A 10 g board camera looks ahead from the deck of an outdoor robot, and its tilt is set by hand. Design the moving half of its bracket; 200 a year.

Datum: the tilt axis, in mm.
- The fixed half is a lug 7 wide, rounded to 6.5, with a 2.4 hole. It stands on a foot 22 square, whose top is 8 below the axis; the deck is 11 below.
- An M2 x 12 cap screw is the pivot, with a lock nut 4 across flats. A rubber washer 1 thick must stay squeezed by a quarter to hold the tilt.
- The camera has a round snout, 14 diameter and 6.5 long. Behind it are a holder 8 deep and a board 20 square and 1.6 thick. The lens, 15 diameter, reaches 10 beyond the snout's tip.
- The camera must tilt at least 65° down and 55° up without touching foot or deck.

The bracket is a ring for the snout above a fork for the lug, printed in PETG, which stands sun and showers better than PLA.

The ring is 23 mm outside and 6.5 thick, the snout's length, with a 14.4 mm bore that leaves room for glue. Its centre is 17 mm above the tilt axis. At 75° down the lens then clears the deck by about 0.8 mm, and at 65° up the board clears it by about 2 mm, but the foot's edge by only 0.4 mm. At the 55° asked for, the foot's edge is 2.6 mm away.

The fork is 18 wide with an 8.5 mm gap. That leaves 0.75 mm on each side of the lug. The 1 mm washer goes in one of these gaps, squeezed by a quarter. No stop sets that squeeze: the screw is tightened until the play is gone, then about 0.6 of a turn more, which is 0.25 mm at M2's pitch of 0.4. The lug then stands in the middle of the fork. One ear has a 4.3 mm hole, so the screw's head passes through and bears on the lug. It draws the lug and the washer against the other ear, where a hexagon pocket 3.2 deep keeps the nut from turning. The ears need not bend to grip.

It is printed lying on the ring's face, so the layers run along the ears and don't peel apart under the screw's pull.

The part in build123d (millimetres):

```python
"""Camera ring. The origin is on the pivot; the lens looks along -x."""

from build123d import *

LUG_W = 7
FORK_W = 18
FORK_GAP = 0.75
PIVOT_HOLE = 2.4
RING_D, RING_T, RING_BORE, LENS_H = 23, 6.5, 14.4, 17
PIVOT_HEAD_D, PIVOT_NUT_AF, PIVOT_NUT_SUNK = 4.3, 4.3, 3.2

with BuildPart() as ring:
    with BuildSketch(Plane.XZ):
        Circle(RING_T / 2)
        Rectangle(RING_T, LENS_H - RING_BORE / 2, align=(Align.CENTER, Align.MIN))
    extrude(amount=FORK_W / 2, both=True)
    Box(RING_T, LUG_W + 2 * FORK_GAP, RING_T + 4, mode=Mode.SUBTRACT)
    with BuildSketch(Plane.YZ):
        with Locations((0, LENS_H)):
            Circle(RING_D / 2)
            Circle(RING_BORE / 2, mode=Mode.SUBTRACT)
    extrude(amount=RING_T / 2, both=True)
    with Locations(Location((0, FORK_W / 2, 0), (-90, 0, 0))):
        CounterBoreHole(PIVOT_HOLE / 2, PIVOT_HEAD_D / 2, FORK_W / 2)  # the screw's head passes this ear and draws the lug against the other
    with BuildSketch(Plane.XZ.offset(FORK_W / 2)):
        RegularPolygon(PIVOT_NUT_AF / 2, 6, major_radius=False, rotation=90)
    extrude(amount=-PIVOT_NUT_SUNK, mode=Mode.SUBTRACT)

result = ring.part
```
